The centre of a 188 mm cart wheel is made of two halves that meet at its middle plane and clamp a solid rubber tyre; this is the outer half, which must be joined to the inner one for good and carry its share of 500 N. Measured from the wheel's axis and middle plane, the tyre's flank runs from radius 61.75 mm at 4.55 mm out, through radius 63.5 at 8.3, to radius 68.6 at 11.1, and wants 0.8 mm of squeeze. At the hub the half rests on a spacer 22 mm across that ends 15.5 mm out, and a 16 mm sleeve passes through it; 40,000 a year, for dry workshops.

A wheel half with a hub seat 15.5 mm out and a rim that flares is a shallow drawn shape. At this volume a press tool pays, so it is 1.5 mm DC01, drawn, pierced after the draw, tumbled and zinc plated.

From the hub outward there is a flat boss on the spacer, with a 16.2 mm hole for the sleeve. A dome then comes down to the middle plane at radius 47 mm and gives the thin sheet its stiffness sideways. A flat ring follows, out to radius 60. The rim then follows the tyre's flank 0.8 mm closer in, which is the squeeze, and ends at 136 mm diameter. The bends are rounded generously for the draw.

Three clinches in the flat ring, at radius 53, join the halves without a weld or a loose rivet. A 5 mm punch dents this disc into the other and spreads each dent from a 5.8 mm neck to 6.4 mm, which locks it.

The part in FreeCAD (millimetres):

```python
"""Wheel disc. The outer half: the clinching punch dents it, and spreads each dent's floor inside the inner disc."""

import math

import FreeCAD as App
import Part
from FreeCAD import Vector

SHEET = 1.5
TYRE_W = 33
DISC_T, DISC_FILLET, HUB_SEAT = SHEET, 4.5, 15.5
BOSS = ((14, HUB_SEAT), (18, 13))
DOME_R, DOME_FOOT = 52, 47
RIM_D, RIM = 136, ((60, 0), (63.5, 7.5), (68.6, 10.3))
CLINCHES, CLINCH_CIRCLE, CLINCH_PUNCH = 3, 53, 5
CLINCH_NECK = 5.8
CLINCH_LOCK = 6.4
CLINCH_PROUD = 1.4
CLINCH_FLOOR = 0.4
HUB_HOLE = 16.2
CLINCH_DEEP = DISC_T + CLINCH_PROUD - CLINCH_FLOOR  # into the inner disc


def heading(p, q):
    return math.atan2(q[1] - p[1], q[0] - p[0])


def left(angle):
    """The unit normal to the left of a heading."""
    return Vector(-math.sin(angle), math.cos(angle), 0)


def at(centre, radius, angle):
    """The point of an arc where it runs along a heading."""
    return centre + left(angle) * radius


def corner(point, a, b, radius):
    """A bend between two straights; the radius is negative for a left turn."""
    centre = Vector(*point) - (left(a) + left(b)) * (radius / (1 + math.cos(b - a)))
    return centre, radius, a, b


def dome_bend(point, angle, dome, side):
    """Centre of the bend between a straight and the dome, and the dome's heading there."""
    along = Vector(math.cos(angle), math.sin(angle), 0)
    start = Vector(*point) + left(angle) * DISC_FILLET
    w = start - dome
    reach = w.dot(along)
    root = math.sqrt(reach**2 - w.dot(w) + (DOME_R + DISC_FILLET) ** 2)
    centre = start + along * (side * root - reach)
    return centre, math.atan2(centre.y - dome.y, centre.x - dome.x) - math.pi / 2


def disc_line():
    """The bends of the wheel disc's hollow side, from the axis to the rim's edge, in runs joined by straights."""
    foot = (DOME_FOOT, 0)
    slope = heading(*BOSS)
    flange, lip = heading(RIM[0], RIM[1]), heading(RIM[1], RIM[2])

    p, q = Vector(*BOSS[-1]), Vector(*foot)
    half = (q - p).Length / 2
    dome = (p + q) * 0.5 - left(heading(BOSS[-1], foot)) * math.sqrt(DOME_R**2 - half**2)
    upper, dome_start = dome_bend(BOSS[-1], slope, dome, -1)
    lower, dome_end = dome_bend(foot, 0, dome, 1)

    return [
        [corner(BOSS[0], 0, slope, DISC_FILLET)],
        [
            (upper, -DISC_FILLET, slope, dome_start),
            (dome, DOME_R, dome_start, dome_end),
            (lower, -DISC_FILLET, dome_end, 0),
        ],
        [corner(RIM[0], 0, flange, -DISC_FILLET)],
        [corner(RIM[1], flange, lip, DISC_FILLET)],
    ]


def trace(start, runs, offset):
    """Draw the runs of bends, and the straights that lead to them."""
    edges = []
    for run in runs:
        centre, radius, a, _ = run[0]
        end = at(centre, radius + offset, a)
        edges.append(Part.LineSegment(start, end).toShape())
        start = end
        for centre, radius, a, b in run:
            middle = at(centre, radius + offset, (a + b) / 2)
            end = at(centre, radius + offset, b)
            edges.append(Part.Arc(start, middle, end).toShape())
            start = end
    return edges, start


def plain_disc():
    """Either half of a wheel's centre, before the two are clinched."""
    hollow = disc_line()
    back = [[(c, r, b, a) for c, r, a, b in reversed(run)] for run in reversed(hollow)]

    hub_low = Vector(HUB_HOLE / 2, HUB_SEAT, 0)
    hub_high = Vector(HUB_HOLE / 2, HUB_SEAT + DISC_T, 0)
    rim_low = Vector(*RIM[-1])
    rim_high = at(rim_low, DISC_T, heading(RIM[1], RIM[2]))

    low_edges, low_end = trace(hub_low, hollow, 0)
    high_edges, high_end = trace(rim_high, back, DISC_T)
    edges = low_edges + [
        Part.LineSegment(low_end, rim_low).toShape(),
        Part.LineSegment(rim_low, rim_high).toShape(),
    ]
    edges += high_edges + [
        Part.LineSegment(high_end, hub_high).toShape(),
        Part.LineSegment(hub_high, hub_low).toShape(),
    ]

    profile = Part.Face(Part.Wire(edges))
    profile.rotate(Vector(0, 0, 0), Vector(1, 0, 0), 90)
    trim = Part.makeCylinder(RIM_D / 2, 2 * TYRE_W, Vector(0, 0, -TYRE_W))
    return profile.revolve(Vector(0, 0, 0), Vector(0, 0, 1), 360).common(trim)


plain = plain_disc()

clinches = []
punches = []
for i in range(CLINCHES):
    angle = 2 * math.pi * i / CLINCHES
    x, y = CLINCH_CIRCLE * math.cos(angle), CLINCH_CIRCLE * math.sin(angle)
    clinches.append(
        Part.makeCone(CLINCH_LOCK / 2, CLINCH_NECK / 2, CLINCH_DEEP, Vector(x, y, -CLINCH_DEEP))
    )
    punches.append(
        Part.makeCylinder(
            CLINCH_PUNCH / 2,
            DISC_T + CLINCH_DEEP - CLINCH_FLOOR,
            Vector(x, y, CLINCH_FLOOR - CLINCH_DEEP),
        )
    )

result = plain.fuse(clinches).cut(punches).removeSplitter()
Part.show(result)
```
